A pleated bellows keeps dust off the rails of a router's beam, and this frame holds its fixed end. The bellows is an upside-down L in section, 321 mm high and 82 mm deep at the top, with folds 21 mm deep, and is glued to the frame. The frame lies against a steel bulkhead 5 mm thick. From the bellows' lower front corner, the bulkhead has 4.5 mm holes 15 mm back, at heights of 112 and 282 mm. Only the bulkhead's far side can be reached with a driver. The bellows pulls lightly as it opens; 120 frames are needed a year.

The screws come from behind the bulkhead, and the folds hide the other side, so nobody could hold a nut there. I tap the frame itself. In 2 mm sheet an M4 thread has nearly three turns, enough for the light pull of a bellows.

The outline follows the bellows, 321 mm high and 82 mm deep. Both limbs are 25 mm wide, 4 mm more than the folds, so the whole end fold lies on metal and can be glued. The inner corner stays open for the beam and its rails.

DC01 sheet is laser-cut flat, with no bends, then tapped and powder-coated against damp dust.

The model, in FreeCAD:

```python
"""X bellows frame. The fixed end, screwed from behind the bulkhead.
Drawn flat: x runs back and y up, with the bellows' lower front corner at (-132, 193)."""

import FreeCAD as App
import Part
from FreeCAD import Vector

PLEAT, FRAME_T = 21, 2
X_BELLOWS_Y = (-132, -50)
X_BELLOWS_Z = (193, 514)
X_FRAME_SCREWS = [(-117, 305), (-117, 475)]


def rod(d, z0, z1, at=((0, 0),)):
    return [Part.makeCylinder(d / 2, z1 - z0, Vector(x, y, z0)) for x, y in at]


def prism(outline, start, end):
    points = [Vector(x, y, start) for x, y in outline]
    face = Part.Face(Part.makePolygon(points + points[:1]))
    return face.extrude(Vector(0, 0, end - start))


def x_section(inset, width):
    (front, rear), (low, top) = X_BELLOWS_Y, X_BELLOWS_Z
    front, top = front + inset, top - inset
    return [(front, low), (front + width, low), (front + width, top - width), (rear, top - width), (rear, top), (front, top)]


part = prism(x_section(0, PLEAT + 4), 0, FRAME_T)
part = part.cut(rod(4, 0, FRAME_T, X_FRAME_SCREWS))

result = part
Part.show(result)
```
